- Keeps spilled drinks from running into a robot's column where a serving tray is screwed to it.
- The tray's front land is flat, 212 wide and 17 high. The column's face is parallel to it, 2 mm away once the screws are tight.
- Datum: middle of the land's width, at the mid-height of the metal tongues; the land runs from 6.5 below to 10.5 above.
- Two tongues, 24 wide and 8 high, cross the gap at 60 to each side.
- Leads cross at -90 and 90, and on the middle tray at 22 as well, counted to the right as seen from the column. Every tray has all three ways, 7 wide and 8 high.
- The column's openings are 25 x 9 for the tongues and 8 x 8 for the leads.
- The tray may be taken off for service. Food and cleaning water are near.
- Three trays a robot, 6,000 seals a year.

Two moulded faces 2 mm apart won't be exactly parallel, so the seal must be soft. Closed-cell foam, 3 thick, is squeezed by a third and takes up the scatter without loading the screws much. Closed cells don't soak up drink.

It is one piece, 208 x 17, set 2 in from each end of the land. A steel-rule die cuts outline and openings in one stroke. Self-adhesive backing holds it on the tray while the tongues are guided into the column.

The tongue openings are 24.6 wide, so the foam lies close round the metal and overlaps the rim of the column's larger opening. Foam 6.5 high remains above the openings, where spills arrive, and 2.5 below. So the outline covers the land's full height, from 6.5 below the datum to 10.5 above. With 3 below the openings, it would hang 0.5 under the land and end 0.5 short of its top. The three lead openings are 7 x 8. The outline's corners are rounded to 2; those of the openings are square, like the tongues.

CAD program (build123d, mm):

```python
"""Tray seal. It closes round the tongues and leads between tray and column. Drawn free and lying flat, about the middle of the tongues' height: y is up, and the face at z = 0 takes the adhesive and lies on the tray. The tray's screws squeeze it by a third."""

from build123d import *

RAIL_X = 60
GASKET_T = 3
TRAY_T = 14
THIN = 2.5  # the tray's floor, under the tongues
TRAY_RIM = 3  # above the mat: a tray holds half a litre
TRAY_LAND = 212  # a straight land on the front edge presses a foam seal against the column
FRAME_T, FRAME_ARM = 8, 24
TRAY_LEADS = (-90, 22, 90)
SIDES = (-1, 1)
TRAY_WAYS = [(s * RAIL_X, FRAME_ARM + 0.6) for s in SIDES] + [(x, 7) for x in TRAY_LEADS]  # x and width

with BuildPart() as seal:
    with BuildSketch():
        with Locations((0, -FRAME_T / 2 - THIN)):  # the land's lower edge
            RectangleRounded(TRAY_LAND - 4, TRAY_T + TRAY_RIM, 2, align=(Align.CENTER, Align.MIN))
        for x, w in TRAY_WAYS:
            with Locations((x, 0)):
                Rectangle(w, FRAME_T, mode=Mode.SUBTRACT)
    extrude(amount=GASKET_T)

result = seal.part
```
